Four small motors hang under this frame member of a 111 g quadcopter, and a camera cage floats above it on rubber. From its centre, y rearward, the motor axes are at x and y = ±28.57; each motor takes three M1.4 screws on a 6.6 mm circle, one of them pointing outward along the diagonal, and has a 3.2 mm clip on its shaft that turns inside the member's thickness. M2 frame screws pass 18.03 mm out on the x and y axes. Rubber dampers with 3.6 mm necks sit at (±13.4, -13.4) and (±13.4, 20). Motor leads have to be taped along each side. A knock puts 11 N on any one motor, and the air above the propellers should stay as open as possible. We make 20,000 a year and can't cut carbon laminate.

Stiffness for little weight, without carbon, points to 7075-T6 sheet, drilled and routed in one program and then anodised. At 1.5 mm thick with 4.5 mm arms, the arm's worst section is beside a front damper hole, where at least 3.8 mm of width remains: 11 N x 21.4 mm / 1.43 mm³ = 165 MPa, about a third of yield.

The arms run straight along the diagonals, so they cover little of the inflow. A 2.2 mm brace down each side ties front and rear motor pads together and carries the leads. Four windows lighten the centre and leave 3.5 mm spines on the diagonals; one carrying the whole moment alone would see 245 MPa, about half of yield. Pad corners are 2 mm radii about the screw holes. The 3.7 mm centre holes clear the turning clips. Inside corners get 0.8 mm fillets, which a small router bit can cut.

The part in CadQuery (millimetres):

```python
"""Plate."""

import math
import cadquery as cq

DIAGONAL = 80.8
MOTOR_XY = DIAGONAL / 2 / math.sqrt(2)
ROTORS = [(-1, 1), (-1, -1), (1, -1), (1, 1)]
STACK_SQUARE = 25.5  # whoop board standard, 25.5 x 25.5
POST_R = STACK_SQUARE / math.sqrt(2)
PLATE_T = 1.5
ARM_W, BRACE_W, BRACE_X = 4.5, 2.2, 30.3
MOTOR_PCD, MOTOR_HOLE, CLIP_HOLE, PAD_R = 6.6, 1.5, 3.7, 2.0  # micro motor standard, 3 x M1.4 on 6.6
FRAME_HOLE, CORNER_R = 2.2, 2.6
DAMPER_X, DAMPER_YS, DAMPER_HOLE, LOBE_R = 13.4, (-13.4, 20.0), 3.6, 3.7
TIE_BAR_W, WINDOW_RIM, SPINE_W = 3.0, 1.6, 3.5
MOTOR_PLACES = [(sx * MOTOR_XY, sy * MOTOR_XY, math.degrees(math.atan2(sy, sx))) for sx, sy in ROTORS]
DAMPER_SPOTS = [(sx * DAMPER_X, y) for y in DAMPER_YS for sx in (-1, 1)]


def polar(radius, angle):
    return radius * math.cos(math.radians(angle)), radius * math.sin(math.radians(angle))


def both_sides(half):
    """A symmetric outline from its +x half."""
    return [*half, *[(-x, y) for x, y in reversed(half)]]


def outline(points):
    """A polygon of plate thickness."""
    return cq.Workplane("XY").polyline(points).close().extrude(PLATE_T)


def turned(body, angle):
    return body.rotate((0, 0, 0), (0, 0, 1), angle)


def plate_holes():
    """The plate's holes by diameter."""
    motor_holes = []
    for x, y, angle in MOTOR_PLACES:
        for k in range(3):
            dx, dy = polar(MOTOR_PCD / 2, angle + 120 * k)
            motor_holes.append((x + dx, y + dy))
    return {MOTOR_HOLE: motor_holes,
            FRAME_HOLE: [polar(POST_R, 90 * k) for k in range(4)],
            DAMPER_HOLE: DAMPER_SPOTS,
            CLIP_HOLE: [(x, y) for x, y, _ in MOTOR_PLACES]}


def plate_body():
    """Diamond centre, four arms, two side braces, motor pads and damper lobes."""
    square = STACK_SQUARE + 2 * CORNER_R
    body = turned(cq.Workplane("XY").rect(square, square).extrude(PLATE_T).edges("|Z").fillet(CORNER_R), 45)
    for angle in (45, -45):
        body = body.union(turned(cq.Workplane("XY").rect(DIAGONAL, ARM_W).extrude(PLATE_T), angle))
    body = body.union(
        cq.Workplane("XY").pushPoints([(BRACE_X, 0), (-BRACE_X, 0)]).rect(BRACE_W, 2 * MOTOR_XY).extrude(PLATE_T)
    )
    pad = outline([polar(MOTOR_PCD / 2 + 2 * PAD_R, 120 * k) for k in range(3)]).edges("|Z").fillet(PAD_R)
    for x, y, angle in MOTOR_PLACES:
        body = body.union(turned(pad, angle).translate((x, y, 0)))

    front_y, rear_y = DAMPER_YS
    for sx in (1, -1):
        body = body.union(cq.Workplane("XY").center(sx * DAMPER_X, rear_y).circle(LOBE_R).extrude(PLATE_T))
        body = body.union(
            cq.Workplane("XY")
            .center(sx * (DAMPER_X - 1.5), front_y + 1.5)
            .slot2D(2 * 1.5 * math.sqrt(2) + 2 * LOBE_R, 2 * LOBE_R, -45 * sx)
            .extrude(PLATE_T)
        )
    body = body.union(outline(both_sides([
        (DAMPER_X - ARM_W, front_y + ARM_W),
        (DAMPER_X + 1, front_y - LOBE_R - 0.4),
        (CORNER_R, -POST_R - 1),
    ])))
    body = body.union(outline(both_sides([
        (DAMPER_X - ARM_W, DAMPER_X - ARM_W),
        (DAMPER_X + 2, DAMPER_X + 2),
        (DAMPER_X + 2, rear_y),
        (DAMPER_X, rear_y + TIE_BAR_W / 2),
        (CORNER_R, POST_R + CORNER_R + 0.4),
    ])))

    near, far = SPINE_W / math.sqrt(2), POST_R - WINDOW_RIM * math.sqrt(2)
    side = (far - near) / 2
    window = outline([(near, 0), (near + side, -side), (far - 1.2, -1.2), (far - 1.2, 1.2), (near + side, side)])
    for k in range(4):
        body = body.cut(turned(window, 90 * k))
    return body


plate = plate_body()
for diameter, spots in plate_holes().items():
    plate = plate.cut(cq.Workplane("XY").pushPoints(spots).circle(diameter / 2).extrude(PLATE_T))

result = plate
```
